Liquid for a drone's spray nozzle arrives sideways and leaves downward through this fitting, which also hangs the nozzle from its boom. Measured down from the boom's axis, the boom offers a round seat 8.2 mm wide at 9 mm, with an M4 screw reaching 7 mm below it; a hose fitting with a 6 mm long M6 thread, a 10 mm hexagon and a face seal enters horizontally at 27 mm; and the plastic nozzle body, with a G1/8 female thread, seats at 55 mm and holds a 1.5 mm rubber washer, its upper face 10.7 mm further down, that must be pressed 0.3 mm by an 8 mm nose. It passes 0.45 l/min of crop chemicals at 3 bar, is tested at 5 bar, must be held by a spanner while the nozzle is changed, and 400 a year are wanted.

Hexagon bar saves most of the milling: it gives a flat for the hose fitting's seal and the spanner's grip in one. I turn it from 14 mm brass C360, which cuts clean small threads and stands wet service uncoated.

- **Top:** an 8 mm neck fits up into the boom's seat, with M4 tapped 8.5 mm deep for the 7 mm of screw. Almost 4 mm of solid brass separates that hole from the liquid.
- **Port:** M6, 7.5 mm deep in one flat. The flat is 8.1 mm wide, so the seal has only 1 mm beside the thread. The drill stops 3 mm short of the opposite flat.
- **Bore:** 4 mm, blind at the top. The flow runs at only 0.6 m/s.
- **Foot:** the 12 mm stem ends in a shoulder at 55 mm. Below it come a 2 mm relief, the G1/8 thread and an 8 mm nose. The shoulder stops the nozzle, so the washer's squeeze doesn't depend on how hard it is tightened.

The part in FreeCAD (millimetres):

```python
"""Nozzle elbow."""

import math
import FreeCAD as App
import Part
from FreeCAD import Vector

M3, M4, M5, M6 = 3, 4, 5, 6
PITCHES = {M3: 0.5, M4: 0.7, M5: 0.8, M6: 1}
LEAD_IN, EDGE_BREAK = 0.4, 0.2
BOOM_TIP_FLAT = 9
ELBOW_AF, ELBOW_NECK_D, ELBOW_HEX, ELBOW_STEM_D, ELBOW_FOOT = 14, 8, (-21, -34), 12, -55
ELBOW_PORT_Z, ELBOW_BORE, ELBOW_BORE_TOP, ELBOW_TAP, PORT_DEPTH = -27, 4, -25, 8.5, 7.5
PIPE_D = 9.73
PIPE_L = 8
PIPE_RELIEF_D = 8.4
PIPE_RELIEF_W = 2
PIPE_NOSE_D = 8
PIPE_NOSE_L = 3
FRONT = App.Rotation(Vector(1, 0, 0), 90)


def half_section(*points):
    """The closed outline through (radius, z) points, to be revolved about z."""
    corners = [Vector(r, 0, z) for r, z in points]
    return Part.Face(Part.makePolygon(corners + corners[:1]))


def drill_depth(size, thread):
    """How deep from the face the tap drill's full diameter goes for a blind thread."""
    return thread + 2 * PITCHES[size]


def tapped_hole(size, thread):
    """A blind thread from z = 0 down, with its tap drill and the drill's point."""
    core, deep = (size - PITCHES[size]) / 2, drill_depth(size, thread)
    section = half_section((0, 0), (size / 2, 0), (size / 2, -thread), (core, -thread), (core, -deep), (0, -deep - 0.6 * core))
    return section.revolve(Vector(0, 0, 0), Vector(0, 0, 1), 360)


ELBOW_TOP, PIPE_END, ELBOW_END = -BOOM_TIP_FLAT, ELBOW_FOOT - PIPE_L, ELBOW_FOOT - PIPE_L - PIPE_NOSE_L
HEX_CORNER = ELBOW_AF / 2 / math.cos(math.radians(30))
ELBOW_NECK = [(ELBOW_NECK_D / 2 - LEAD_IN, ELBOW_TOP), (ELBOW_NECK_D / 2, ELBOW_TOP - LEAD_IN), (ELBOW_NECK_D / 2, ELBOW_HEX[0] + 2), (ELBOW_AF / 2 + 2, ELBOW_HEX[0] - 1)]
ELBOW_STEM = [(PIPE_NOSE_D / 2 - EDGE_BREAK, ELBOW_END), (PIPE_NOSE_D / 2, ELBOW_END + EDGE_BREAK), (PIPE_NOSE_D / 2, PIPE_END - 0.5), (PIPE_D / 2, PIPE_END + 0.4),
              (PIPE_D / 2, ELBOW_FOOT), (ELBOW_STEM_D / 2, ELBOW_FOOT), (ELBOW_STEM_D / 2, ELBOW_HEX[1] - 1), (ELBOW_AF / 2 + 2, ELBOW_HEX[1] + 1)]

bore = ELBOW_BORE / 2
section = half_section((0, ELBOW_TOP), *ELBOW_NECK, *ELBOW_STEM[::-1], (bore, ELBOW_END), (bore, ELBOW_BORE_TOP), (0, ELBOW_BORE_TOP + 0.6 * bore))
elbow = section.revolve(Vector(0, 0, 0), Vector(0, 0, 1), 360)

corners = [Vector(HEX_CORNER * math.cos(math.radians(60 * i)), HEX_CORNER * math.sin(math.radians(60 * i)), 0) for i in range(6)]
hexagon = Part.Face(Part.makePolygon(corners + corners[:1]))
elbow = elbow.common(hexagon.extrude(Vector(0, 0, ELBOW_END)))

relief_base = Vector(0, 0, ELBOW_FOOT - PIPE_RELIEF_W)
relief = Part.makeCylinder(PIPE_D / 2 + 1, PIPE_RELIEF_W, relief_base)
relief = relief.cut(Part.makeCylinder(PIPE_RELIEF_D / 2, PIPE_RELIEF_W, relief_base))
elbow = elbow.cut(relief)

elbow = elbow.cut(tapped_hole(M4, ELBOW_TAP).translated(Vector(0, 0, ELBOW_TOP)))

port = tapped_hole(M6, PORT_DEPTH)
port.Placement = App.Placement(Vector(0, -ELBOW_AF / 2, ELBOW_PORT_Z), FRONT)
elbow = elbow.cut(port)

result = elbow.removeSplitter()
Part.show(result)
```
